A home robot's hard body shell should feel soft through its knitted cover, and this layer lies between the two on one half of the body, 4,000 pieces a year. The half shell is a half cylinder of 167 mm radius from 124 to 560 mm above the floor, and the inside of the cloth narrows from 170.8 mm radius at the shell's foot to 169.1 mm at its top. The layer must leave free three 16 mm range sensors at a height of 148 mm, straight ahead and 60 degrees to either side, four screw wells about 11 mm wide at x = ±62 mm and heights of 190 and 440 mm, and two rows of nine upright vents, 5 x 70 mm, spaced 12 mm apart as seen from the front and centred at 245 and 355 mm.

Shell and cloth leave 3.8 mm at the foot and 2.1 mm at the top, so the layer is 2 mm self-adhesive foam, about the most that an even sheet can have. At the foot the cloth hangs 1.8 mm clear of it, and a hand presses it in by that much before it meets the foam. It is cut flat on a steel-rule die, about 525 x 435 mm with all openings in one stroke, and rolled on to the shell; a moulded pad would need a large tool for a plain sheet.

The sensors get 28 mm holes, which leave 6 mm round each face, so that foam does not stand in the beam. The screw wells get 14 mm holes, and the vents slots 6 mm wide, a little wider than the shell's own so that a slightly crooked sheet doesn't close them. Because the sheet is flat when cut, the vents are spaced along the arc and not by their distance from the middle. The upper edge stops 1 mm short of the shell's step.

The part in OpenSCAD (millimetres):

```openscad
// Shell padding. Self-adhesive foam on a half shell, open at the range sensors, vents and screws.

$fn = 96;

BODY_R = 170;
KNIT = 1;
FOAM = 2;
SHELL_R = BODY_R - KNIT - FOAM;
SHELL_Z = 124;
LAP_Z = 560;
SHELL_SCREW_ZS = [190, 440];
VENT_ZS = [245, 355];
VENT_XS = [-48:12:48];
POST_X = 62;
SONAR_Z = 148;

// The turn at which the padding lies over a place x of the front shell.
function over(x) = asin(x / SHELL_R);

PADDING_WINDOWS = concat(
    [for (turn = [-60, 0, 60]) [turn, SONAR_Z, 28, 28]],
    [for (x = VENT_XS, z = VENT_ZS) [over(x), z, 6, 70]],
    [for (x = [-POST_X, POST_X], z = SHELL_SCREW_ZS) [over(x), z, 14, 14]]
);  // turn, height, and size

top = LAP_Z - 1;

module half_shell() {
    rotate([0, 0, 180])
        rotate_extrude(angle = 180, $fn = 360)
            translate([SHELL_R, SHELL_Z])
                square([FOAM, top - SHELL_Z]);
}

// A round window, or an upright slot if it is higher than wide.
module window(turn, z, width, height) {
    rotate([0, 0, turn])
        translate([0, -SHELL_R, z])
            rotate([90, 0, 0])
                linear_extrude(4 * FOAM, center = true)
                    hull()
                        for (side = [-1, 1])
                            translate([0, side * (height - width) / 2])
                                circle(d = width);
}

difference() {
    half_shell();
    for (w = PADDING_WINDOWS)
        window(w[0], w[1], w[2], w[3]);
}
```
